A small servo motor sticks out of the top of a robot's wrist body, with its encoder plug on its side. This part covers them. Datum: the body's top face and its centre.

- The face is 88 x 80 mm with 14 mm corners. It is open over 68 x 56 mm and has M4 threads at ±35, ±31. A rubber gasket lies between.
- The motor's round end, 31 mm across, rises 15 mm above the face. Keep 12 mm free over it. The encoder plug reaches 27 mm from the centre toward one cheek, and 12.5 mm above the face. Its lead comes up to it from inside the body.
- The wrist tilts about an axis 36 mm below the face, between two cheeks 86 mm apart. A wall stands 100 mm from that axis.
- It takes no load except knocks from workpieces.
- Hot spatter, dust, IP54.
- 300 a year.

Hot spatter rules out a thin plastic hood, and a hollow shell is wasteful to mill from solid. A sand casting in A356 suits 300 a year, with only the joint and the screw holes machined.

The cap follows the body's outline, so it keeps about 3 mm from each cheek. It is 36 mm high in the middle. Its top is rounded to a 60 mm radius, and its highest point passes about 73 mm from the tilt axis, well short of the wall at 100. Inside, the crown stands 31.5 mm over the joint, which leaves more than 12 mm above the whole motor end. Toward each cheek the hollow reaches about 35 mm from the centre, so it clears the plug by 7 mm.

The top is 4.5 mm thick and the sides about 5, enough for knocks. Metal is left in the four corners for the screws. Their heads are sunk to 12 mm above the joint, where nothing can catch on them.

CAD program (CadQuery, mm):

```python
"""Wrist cap. The origin lies on the tilt axis, 36 mm below the cap's joint; that axis runs along y."""

import cadquery as cq

CLEAR = {3: 3.4, 4: 4.5, 5: 5.5, 6: 6.6, 8: 9, 10: 11, 14: 15.5, 16: 18}
STOCK = 3  # machining stock on castings
DRAFT = 1.2

BODY_X = 44
BODY_Y = 40
BODY_CORNER = 14
BODY_TOP = 36
CAP_TOP = 72
CAP_CROWN = 60
BODY_OUTLINE = cq.Sketch().rect(2 * BODY_X, 2 * BODY_Y).vertices().fillet(BODY_CORNER)


def mirrored(half):
    return (*half, *((-c[0], *c[1:]) for c in half[::-1]))


def crown(d):
    """A cylinder along y that bounds the cap's arched top."""
    return cq.Workplane("XZ", origin=(0, 0, CAP_TOP - CAP_CROWN)).circle(d / 2).extrude(50, both=True)


corners = mirrored(((20, -35), (24, -24), (39, -19), (39, 19), (24, 24), (20, 35)))
hollow_outline = cq.Sketch().polygon([*corners, corners[0]]).vertices().fillet(4)

hollow = (
    cq.Workplane("XY", origin=(0, 0, BODY_TOP - STOCK))
    .placeSketch(hollow_outline)
    .extrude(CAP_TOP - BODY_TOP + STOCK, taper=2)
    .intersect(crown(2 * CAP_CROWN - 9))
)

form = (
    cq.Workplane("XY", origin=(0, 0, BODY_TOP - STOCK))
    .placeSketch(BODY_OUTLINE)
    .extrude(CAP_TOP + 2 - BODY_TOP + STOCK, taper=DRAFT)
    .intersect(crown(2 * CAP_CROWN))
    .faces(">Z")
    .edges()
    .fillet(4)
)

# The milled joint face
cap_joint = cq.Workplane("XY", origin=(0, 0, BODY_TOP)).rect(100, 92).extrude(-(STOCK + 2))

cap = form.cut(hollow).cut(cap_joint)

# Clearance holes for M4, counterbored down to 12 mm over the joint
cap = (
    cap.copyWorkplane(cq.Workplane("XY", origin=(0, 0, BODY_TOP + 12 + 20)))
    .rarray(2 * 35, 2 * 31, 2, 2)
    .cboreHole(CLEAR[4], 8, 20)
)

result = cap
```
